Along the front of a pipetting instrument's stage runs a bar with two sprung pins that hold a sliding tray. The guard covers this bar and backs up the springs. Users reach over it to change ware.

Datum: the centre line, the stage's front face and the stage's underside.
- The stage is 200 mm wide and 10 mm thick.
- The bar stands on the stage against the guard, its top 28 mm up. Its M4 screws come forward at x ±40, 19 mm up, and reach 7 mm into the guard.
- Springs, 4.2 mm in diameter, lie at x ±51.75, 22.5 mm up. Their front ends need a seat 7 mm ahead of the datum face and push with about 7 N each.
- Below is a sheet surround, 1.5 mm thick, with its front 12 mm ahead of the datum face and 4 mm outer corner radii. The guard is flush with it and locates it.
- The visible front has no holes.
- Wiped with 70% ethanol; 300 a year.

Cover and spring seat are combined in one bar of aluminium 6061-T6, milled and anodised. It is 200 mm wide, 12 mm thick and 34 mm high, so it stands 6 mm above the bar it hides.

All holes enter from behind and stop short of the front. The spring pockets are 4.7 mm wide and 7 mm deep, which leaves 5 mm of metal. The M4 threads are 8.2 mm deep with a drill depth of 9.6 mm, which leaves 2.4 mm. The 7 N springs hardly load it.

A 7 mm bevel takes off the upper front edge, where the user's hand and wrist pass, and leaves a 5 mm flat on top. The front corners have the surround's 4 mm radius. Underneath, a spigot 2 mm high is set in 1.7 mm: behind the 1.5 mm sheet it has 0.2 mm of play, so it places the surround without jamming.

The model, in CadQuery:

```python
"""Guard. x = 0 is the centre line and z = 0 the stage's underside; the stage's front face is at y = -58."""

import cadquery as cq

SIDES = (-1, 1)
THREAD_PITCH = {2.5: 0.45, 3: 0.5, 4: 0.7, 5: 0.8, 6: 1, 8: 1, 16: 1}  # M8 and M16 are fine


def pairs(x, *others):
    return [(side * x, other) for side in SIDES for other in others]


FOOT_H = 18
BASE_T = 12
BASE_TOP = FOOT_H + BASE_T
WIDTH = 200
STAGE_Y, PLINTH_H, STAGE_T, STAGE_R = -70, 36, 10, 4
PLINTH_T = 1.5
SPIGOT_H = 2
GUARD_T, GUARD_H, GUARD_BEVEL = 12, 34, 7
STAGE_Z = BASE_TOP + PLINTH_H
GUARD_Y = STAGE_Y + GUARD_T
NEST_X = 68
DIMPLE_X = 120
DIMPLE_Z = 88.5
DETENT_HEAD = (4.5, 1.5)
DETENT_GUIDE = 4.5
DETENT_X = DIMPLE_X - NEST_X - 0.25  # on the dimple's flank, so that it presses the tray against its stop
BAR_T = 9.5
BAR_H = 18
DETENT_BORES = (3.05, 4.7)
DETENT_SPRING = {"wire": 0.5, "outer": 4.2, "active_coils": 10, "free_length": 15.5, "fitted_length": 10.5}
DETENTS, DETENT_Y = pairs(DETENT_X, DIMPLE_Z), GUARD_Y + BAR_T - DETENT_GUIDE
DETENT_SPRING_Y = DETENT_Y - DETENT_HEAD[1] - DETENT_SPRING["fitted_length"]
GUARD_SCREWS = pairs(40, BAR_H / 2)


def wall(spots, z=0):
    return [(x, z + h) for x, h in spots]


def drilled(points, d, depth):
    return cq.Workplane("XZ", origin=(0, GUARD_Y, 0)).pushPoints(points).circle(d / 2).extrude(depth)


def tapped(points, d, depth):
    """Blind threads, drilled two pitches deeper."""
    pitch = THREAD_PITCH[d]
    return drilled(points, d, depth).union(drilled(points, d - pitch, depth + 2 * pitch))


def plinth_front(inset, height):
    return (
        cq.Workplane("XY", origin=(0, STAGE_Y + inset, 0))
        .rect(WIDTH - 2 * inset, GUARD_T - inset, centered=(True, False))
        .extrude(height)
        .edges("|Z and <Y")
        .fillet(STAGE_R - inset)
    )


bevel = (
    cq.Workplane("YZ")
    .moveTo(STAGE_Y, GUARD_H)
    .polygon(4, 2 * GUARD_BEVEL)
    .extrude(WIDTH / 2, both=True)
)

guard = (
    plinth_front(0, GUARD_H)
    .union(plinth_front(PLINTH_T + 0.2, -SPIGOT_H))
    .cut(bevel)
    .cut(tapped(wall(GUARD_SCREWS, STAGE_T), 4, 8.2))
    .cut(drilled(wall(DETENTS, -STAGE_Z), DETENT_BORES[1], GUARD_Y - DETENT_SPRING_Y))
)

result = guard
```
